We need 120 pivot pins a year for the joints of a flooded pipeline tow link. Distances run outward from the joint's centre. A bronze ring with a 5 mm reamed hole lies between 7.5 and 10.65 mm; it swings 55° either way on the pin. The surrounding steel collar is tapped M6 x 0.5 from 10.8 to 14.2 mm, where a 90° countersink opens to the collar's surface at 15 mm; the collar is a 30 mm round, square to the pin. A ball head turns inside the ring and sweeps out to 7.4 mm. Each pin takes 2,055 N across its axis. It must not work loose, must not stand out of the collar, and is fitted from outside with a hand key.

The space from 7.4 to 15 mm fixes how long a pin can be. This one runs from 7.6 to 14.5 mm, so it clears the ball head and stays inside the collar. The collar is round: beside the rim of a 7 mm head its surface lies at only 14.59 mm, and a pin that ended at 14.8 mm would stand out by 0.2 mm. So the pin ends at 14.5 mm, where the cone is 6.6 mm across; the rim lies 0.1 mm below the surface.

Its journal is 4.95 mm, for 0.05 mm of play in the ring. The load shears it at 2,055 / 19.2 = 107 MPa. Acting about 1.5 mm from the collar's wall, it also bends it to about 260 MPa. That calls for 420 stainless, bought hardened and tempered to at least 700 MPa.

A 45° cone, 6.6 mm across at its outer end, seats in the countersink. Tightened to 2.5 N·m with thread lock, it holds the pin by itself. A relief of 5.2 mm behind the thread lets the cone seat fully, and a 3 mm hexagon socket takes the key. The pin is turned, threaded and parted from bar, then the socket is broached.

The part in build123d (millimetres):

```python
"""Yaw pin."""

from math import acos, hypot, sin, tan
from build123d import *

EDGE = 0.5  # chamfer
YAW_BEARING = 5
JOURNAL_PLAY = 0.05
PIVOT_THREAD = 6
PIVOT_RELIEF = (0.8, 5.2)
PIVOT_KEY = (3, 2.5)
PITCH_SEAT = 6.4
YAW_SPAN, YAW_SHOULDER, YAW_SEAT, YAW_HEAD_D = (7.6, 14.5), 10.8, 14.2, 6.6  # the head is all cone, and its rim stays below the round collar's surface


def contour(corners, closed=True):
    """Steps (point, centre, sense) through corners (x, y). A third number rounds that corner; a line has no centre."""
    steps = []
    for k, (x, y, *radius) in enumerate(corners):
        if not radius or not closed and k in (0, len(corners) - 1):
            steps.append(((x, y), None, 0))
            continue
        here = Vector(x, y)
        back, on = ((Vector(*corners[i % len(corners)][:2]) - here).normalized() for i in (k - 1, k + 1))
        half = acos(back.dot(on)) / 2
        start, end = (here + way * (radius[0] / tan(half)) for way in (back, on))
        centre = here + (back + on).normalized() * (radius[0] / sin(half))
        steps += [((start.X, start.Y), None, 0), ((end.X, end.Y), (centre.X, centre.Y), 1 if on.cross(back).Z > 0 else -1)]
    return [s for k, s in enumerate(steps) if not k or (Vector(*s[0]) - Vector(*steps[k - 1][0])).length > 1e-5]


def outline(corners, plane=Plane.XY):
    """A sketch of the closed contour."""
    steps = contour(corners)
    with BuildSketch(plane) as sketch:
        with BuildLine():
            for (start, _, _), (end, centre, sense) in zip(steps, steps[1:] + steps[:1]):
                if centre:
                    RadiusArc(start, end, -sense * hypot(end[0] - centre[0], end[1] - centre[1]))
                else:
                    Line(start, end)
        make_face()
    return sketch.sketch


def section(outside, inside=None):
    """The half section of a turned piece; both lists hold (x, radius) and run toward +x."""
    return outline(outside + (inside or [(outside[0][0], 0), (outside[-1][0], 0)])[::-1])


def band(x0, x1, d, edge0=EDGE, edge1=EDGE):
    """A diameter from x0 to x1 with chamfered ends; negative chamfers open a bore."""
    start = [(x0, d / 2 - edge0), (x0 + abs(edge0), d / 2)] if edge0 else [(x0, d / 2)]
    return start + ([(x1 - abs(edge1), d / 2), (x1, d / 2 - edge1)] if edge1 else [(x1, d / 2)])


YAW_JOURNAL = YAW_BEARING - JOURNAL_PLAY
PITCH_UNDERCUT, YAW_UNDERCUT = ((seat - PIVOT_RELIEF[0], seat) for seat in (PITCH_SEAT, YAW_SEAT))
YAW_PIN_OUTSIDE = [*band(YAW_SPAN[0], YAW_SHOULDER, YAW_JOURNAL, 0.3, 0), *band(YAW_SHOULDER + (PIVOT_THREAD - YAW_JOURNAL) / 2, YAW_SEAT, PIVOT_THREAD, 0, 0),
                   *band(YAW_SEAT + (YAW_HEAD_D - PIVOT_THREAD) / 2, YAW_SPAN[1], YAW_HEAD_D, 0, 0)]
outside = YAW_PIN_OUTSIDE
undercut = YAW_UNDERCUT

with BuildPart() as pin:
    revolve(section(outside), Axis.X)
    revolve(section(band(*undercut, YAW_HEAD_D, 0, 0), band(*undercut, PIVOT_RELIEF[1], 0, 0)), Axis.X, mode=Mode.SUBTRACT)
    with BuildSketch(Plane.YZ.offset(outside[-1][0])):
        RegularPolygon(PIVOT_KEY[0] / 2, 6, major_radius=False)
    extrude(amount=-PIVOT_KEY[1], mode=Mode.SUBTRACT)

result = pin.part
```
